- Carries the field of a three-phase, four-pole, 60 Hz motor of 2 hp, with 0.7 T in the air gap.
- Rotor inside: 94.3 mm in diameter, 100 mm long. Its laminations should come from the same sheet.
- Steel shell outside: 162.5 mm bore, 90 mm long, ending at the fan's end in a shoulder of 160 mm bore. That shoulder is the datum.
- A 4 mm stud stands in the shell 96 mm from the shoulder and reaches in to 78 mm radius. It must set the core's angle.
- Four M5 through bolts run along the core on a 149.2 mm circle, at 45 degrees to the stud.
- Winding: 36 slots, each with 49 conductors and film insulation, filled from the bore.
- Cooling air must pass between core and shell.
- The core must hold 33 N m in the shell, the motor's breakdown torque.
- Yearly need: 3,000.

An alternating field would drive eddy currents in solid iron, so the core is a 100 mm stack of 0.5 mm electrical steel. The sheets are stamped and interlocked in a progressive die, with the rotor's taken from the middle. The bore is 95 mm, which leaves a gap of 0.35 mm.

The slots widen outward from 4.4 to 6.6 mm, so the teeth between them stay about 4.1 mm wide. They carry 0.7 x 8.3 / 4.1 = 1.4 T. The yoke behind the slots is 12.2 mm deep and carries about the same.

Only eight lands, 22 mm wide, touch the shell. Between them the core is 155 mm across, and the air passes there. The lands are ground 0.08 mm over the shell's bore for a press fit, with a lead-in at the fan's end.

Four lands hold the 6.5 mm passages for the through bolts. Without a land, such a hole would break out of the yoke's rim. Another land has a 4.2 mm keyway for the stud.

The model, in build123d:

```python
"""Stator core."""

from build123d import *

STATOR_SEAT_D = 162.5
STUD_D = 4
STUD_PLAY = 0.2
FACE_CIRCLE = 149.2
FACE_SCREWS = 4
TIE_PASSAGE = 6.5
CORE_LENGTH = 100
STATOR_BORE = 95
STATOR_D, LANDS, LAND_WIDE, YOKE_R = STATOR_SEAT_D + 0.08, 8, 22, 77.5  # the cooling air passes between the lands
STATOR_RIM = [(STATOR_D / 2 - 0.3, 0), (STATOR_D / 2, 2), (STATOR_D / 2, CORE_LENGTH)]  # with its lead-in
SLOTS, SLOT_MOUTH, SLOT_TOP_R, SLOT_TOP_WIDE, SLOT_END_R, SLOT_END_WIDE = 36, 2.5, 48.5, 4.4, 62, 6.6
SLOT_FLARE = (SLOT_END_WIDE - SLOT_TOP_WIDE) / 2 / (SLOT_END_R - SLOT_TOP_R)


def pattern(count, first):
    """Angles at even steps round the axis."""
    return [first + k * 360 / count for k in range(count)]


def outline(corners, plane=Plane.XZ):
    """A face through corners (u, v) or (u, v, radius). On the default plane they are (r, z), to be revolved about Z."""
    with BuildSketch() as sketch:
        with BuildLine():
            Polyline(*[corner[:2] for corner in corners], close=True)
        make_face()
        for u, v, radius in [corner for corner in corners if len(corner) == 3]:
            fillet(sketch.vertices().sort_by_distance((u, v, 0))[0], radius)
    face = sketch.face()
    return plane * (face if face.normal_at().Z > 0 else -face)


FACE_ANGLES = pattern(FACE_SCREWS, 45)


def stator_slot(inset=0, top=SLOT_TOP_R, corner=0):
    """One slot on +X, from the radius top to its round end, inset from the iron."""
    near, far = SLOT_TOP_WIDE / 2 + SLOT_FLARE * (top - SLOT_TOP_R) - inset, SLOT_END_WIDE / 2 - inset
    with BuildSketch() as slot:
        with BuildLine():
            Polyline((SLOT_END_R, far), (top, near), (top, -near), (SLOT_END_R, -far))
            ThreePointArc((SLOT_END_R, -far), (SLOT_END_R + far, 0), (SLOT_END_R, far))
        make_face()
        if corner:
            fillet(slot.vertices().group_by(Axis.X)[0], corner)
    return slot.sketch


rim = STATOR_RIM

with BuildPart() as core:
    with BuildSketch():
        Circle(YOKE_R)
        with PolarLocations(YOKE_R, LANDS):
            Rectangle(LAND_WIDE, LAND_WIDE)
        with Locations((YOKE_R, 0)):  # keyway for the shell's stud
            Rectangle(LAND_WIDE, STUD_D + STUD_PLAY, align=(Align.MIN, Align.CENTER), mode=Mode.SUBTRACT)
        Circle(STATOR_BORE / 2, mode=Mode.SUBTRACT)
        with PolarLocations(0, SLOTS):
            add(stator_slot(), mode=Mode.SUBTRACT)
        with PolarLocations(STATOR_BORE / 2, SLOTS):
            Rectangle(4, SLOT_MOUTH, mode=Mode.SUBTRACT)
        with PolarLocations(FACE_CIRCLE / 2, FACE_SCREWS, FACE_ANGLES[0]):  # the through bolts pass here
            Circle(TIE_PASSAGE / 2, mode=Mode.SUBTRACT)
    extrude(amount=CORE_LENGTH)
    revolve(outline([(0, 0), *rim, (0, CORE_LENGTH)]), Axis.Z, mode=Mode.INTERSECT)

result = core.part
```
